Two upright rods raise and lower the heat shield over the silicon melt by 100 mm. Each slides through a port in the furnace cover, and needs a bush there.

The rod is 45 mm across, of heat-resisting steel. The port is 210 mm long with a 60 mm bore. At its top face it has a recess 68.5 mm across and 6.2 mm deep. A bellows flange with a 60 mm bore is screwed onto that face.

The shield and its carrier, about 155 kg, hang 270 mm behind the rods, so each bush takes 155 × 9.81 × 0.27 / 2 = 205 N m. The shield has 12 mm free all round; its foot is 1.1 m below the port's middle.

The bush works in vacuum or thin argon with silicon monoxide, warmed from below. No grease is allowed, because its vapour would reach the melt. We need 600 a year.

A long dry bush is wanted, which holds a rod upright against a constant moment. Graphite stands the heat and needs no grease; its wear in dry argon must be tested. I turn the bush from rod, then drill and bore it.

Length matters most, because the edge pressure falls with its square. With 176 mm of bore it is 6 × 205,000 / (45 × 176²) = 0.9 MPa; half the length would give four times as much.

The bore is 45.3 mm. Its 0.3 mm of play lets a hot rod grow, yet tilts the shield so little that its foot moves 1,100 × 0.3 / 176 = 1.9 mm, well within the 12 mm.

The outside is 59.92 mm, an easy fit in the port. A collar, 68 mm across and 6 mm thick, lies in the recess. The bellows flange covers it, so the bush stays in its port and needs no screw in brittle material.

CAD program (FreeCAD, mm):

```python
"""Shield bush.  The bellows' flange shuts its collar in.
The origin is under the collar, on the recess's floor, 6.2 below the port's top face; z points up."""

import FreeCAD as App
import Part
from FreeCAD import Vector

HANGER_HOLE = 60
SHIELD_PORT_L, SHIELD_ROD_D, SHIELD_ROD_PLAY, SHIELD_BUSH_COLLAR = 210, 45, 0.3, (68, 6)

bore, r, collar, foot = (SHIELD_ROD_D + SHIELD_ROD_PLAY) / 2, HANGER_HOLE / 2 - 0.04, SHIELD_BUSH_COLLAR[0] / 2, 40 - SHIELD_PORT_L

piece = Part.makeCylinder(r, -foot, Vector(0, 0, foot))
piece = piece.fuse(Part.makeCylinder(collar, SHIELD_BUSH_COLLAR[1]))
piece = piece.cut(Part.makeCylinder(bore, SHIELD_BUSH_COLLAR[1] - foot + 2, Vector(0, 0, foot - 1)))

result = piece.removeSplitter()
Part.show(result)
```
